Please close the open ends of a crusher's frame tubes. Each tube is square steel, 25 mm outside with 2 mm corner radii and a 1.5 mm wall, so its bore is 22 mm. The bore varies by a few tenths because powder coat gets into it.

Measured from the tube's end, a 7 mm hole through both walls starts at 32.5 mm, and a stud may stand in it; stay clear of that. Outside, up to 10 mm may stand proud. The plug is pushed in by hand after coating and has to stay there through knocks, hosing and winters in a damp cellar. People brush past these ends, so no sharp edges. There are four per machine, 20,000 a year.

A bore that varies by tenths calls for a springy fit, not an exact one. The plug is a thin hollow spigot of LDPE, 21 mm square with 1.5 mm walls, which goes in with 0.5 mm of air on each side. Eight small ribs, two on each face, do the gripping. Across opposite ribs it measures 22.6 mm, so each side is squeezed 0.3 mm and the walls bow inward to follow the tube. The ribs taper near their tips so that the plug starts by hand.

The spigot is 14 mm deep and stays far from the stud hole. The cap covers the tube's full 25 mm square, stands 3 mm proud and has a rounded outer edge.

It is injection moulded. The hollow runs up into the cap and leaves 1.5 mm over it, like the walls. The cap's rim stays solid, 3.5 mm wide and 3 mm high, so it cools last and may sink a little, which does no harm here. All faces along the pull have draft.

The model, in OpenSCAD:

```openscad
// End plug. A thin hollow spigot. Its walls bow inward and press their ribs against the tube's bore.

$fn = 96;

DRAFT = 0.5; // the least on moulded walls
RAIL = 25;
TUBE_WALL = 1.5;
TUBE_R = 2;
PLUG_CAP = 3;
PLUG_DEPTH = 14;
PLUG_BODY = 21;
PLUG_WALL = 1.5;
PLUG_RIB = 2;
PLUG_LEAD = 3;
PLUG_TIGHT = 0.6;
CAP_FILLET = 1;
ARC_STEPS = 24;

crest = (RAIL - 2 * TUBE_WALL + PLUG_TIGHT) / 2;
rib_length = PLUG_DEPTH - PLUG_LEAD;
rib_end = PLUG_RIB / 2 - rib_length * tan(DRAFT);

// Hulls a round post in each corner of a square.
module rounded_square(size, radius) {
    c = size / 2 - radius;
    hull()
        for (x = [-c, c], y = [-c, c])
            translate([x, y, 0])
                children();
}

// A round post from z = 0 down; a positive draft narrows it.
module post(radius, depth, draft) {
    translate([0, 0, -depth])
        cylinder(h = depth, r1 = radius - depth * tan(draft), r2 = radius);
}

module cap() {
    draft = 2 * DRAFT;
    // centre of the fillet, tangent to the drafted wall and the top
    z = PLUG_CAP - CAP_FILLET;
    r = TUBE_R - z * tan(draft) - CAP_FILLET / cos(draft);

    rounded_square(RAIL, TUBE_R)
        rotate_extrude()
            polygon(concat(
                [[0, 0], [TUBE_R, 0]],
                [for (i = [0:ARC_STEPS])
                    let (a = draft + (90 - draft) * i / ARC_STEPS)
                    [r + CAP_FILLET * cos(a), z + CAP_FILLET * sin(a)]],
                [[0, PLUG_CAP]]
            ));
}

module body() {
    radius = PLUG_WALL + 1;
    rounded_square(PLUG_BODY, radius)
        post(radius, PLUG_DEPTH, DRAFT);
}

module rib() {
    lead = PLUG_LEAD - 1;
    rotate_extrude()
        polygon([
            [0, 0],
            [0, -rib_length - lead],
            [rib_end - lead * tan(20), -rib_length - lead],
            [rib_end, -rib_length],
            [PLUG_RIB / 2, 0]
        ]);
}

module cavity() {
    translate([0, 0, PLUG_CAP - PLUG_WALL])
        rounded_square(PLUG_BODY - 2 * PLUG_WALL, 1)
            post(1, PLUG_DEPTH + PLUG_CAP, -DRAFT);
}

difference() {
    union() {
        cap();
        body();
        for (angle = [0, 90, 180, 270], y = [-PLUG_BODY / 6, PLUG_BODY / 6])
            rotate([0, 0, angle])
                translate([crest - PLUG_RIB / 2, y, 0])
                    rib();
    }
    cavity();
}
```
